- Holds the upper ends of two springs that carry most of a print head's weight, and sets the head's height by hand.
- Datum: rear face of the upright plate, on its centreline; X right, mm.
- Upright: 44 wide, 4 thick, with two vertical slots 3.4 wide at X ±17.5. M3 clamp screws pass through them from the front, where the user's key is.
- Springs: hooks of 0.55 wire at X ±28.5, 4 ahead of the datum, each hung on an M4 screw that enters from the front.
- Each spring pulls 1.6 N, down and slightly forward. The head also rests on the left clamp screw with 1.4 N.
- Setting range 45; it must stay put under vibration and stay level.
- Wiped with a damp cloth.
- Make 400 a year.

The forces are tiny: 1.6 N acting 11 mm outside the clamp screw is about 18 N mm. What the part really needs is threads and a straight edge to keep both springs level, so it is a flat bar, laser cut, tapped, tumbled and powder coated. The four tapped holes are plugged for coating, as 0.06 to 0.1 mm of powder on the flanks would keep the screws out.

I make it 66 × 14 × 3 in S235. The length puts the spring screws at ±28.5 with 2.5 mm of metal beyond their holes.

All four holes are tapped, M3 at ±17.5 and M4 at ±28.5. The bar then acts as the nut behind the upright, and the user sets the height from the front with one key and nothing to hold behind. Three millimetres give six threads for the clamp screws.

Clamping at two points 35 apart stops the bar from turning when one spring is unhooked.

The part in CadQuery (millimetres):

```python
"""Spring yoke."""

import cadquery as cq

SIDES = (-1, 1)
HEAVY = 3
YOKE_SLOT_X = 17.5
YOKE_W = 66
YOKE_H = 14
HOOK_X = 28.5
HOOK_D = 4


def make_spring_yoke():
    yoke = (
        cq.Workplane("XY")
        .rect(YOKE_W, YOKE_H)
        .extrude(-HEAVY)
        .edges("|Z")
        .fillet(3)
    )
    for d, x in ((3, YOKE_SLOT_X), (HOOK_D, HOOK_X)):
        holes = (
            cq.Workplane("XY")
            .pushPoints([(i * x, 0) for i in SIDES])
            .circle(d / 2)
            .extrude(-HEAVY)
        )
        yoke = yoke.cut(holes)
    return yoke


result = make_spring_yoke()
```
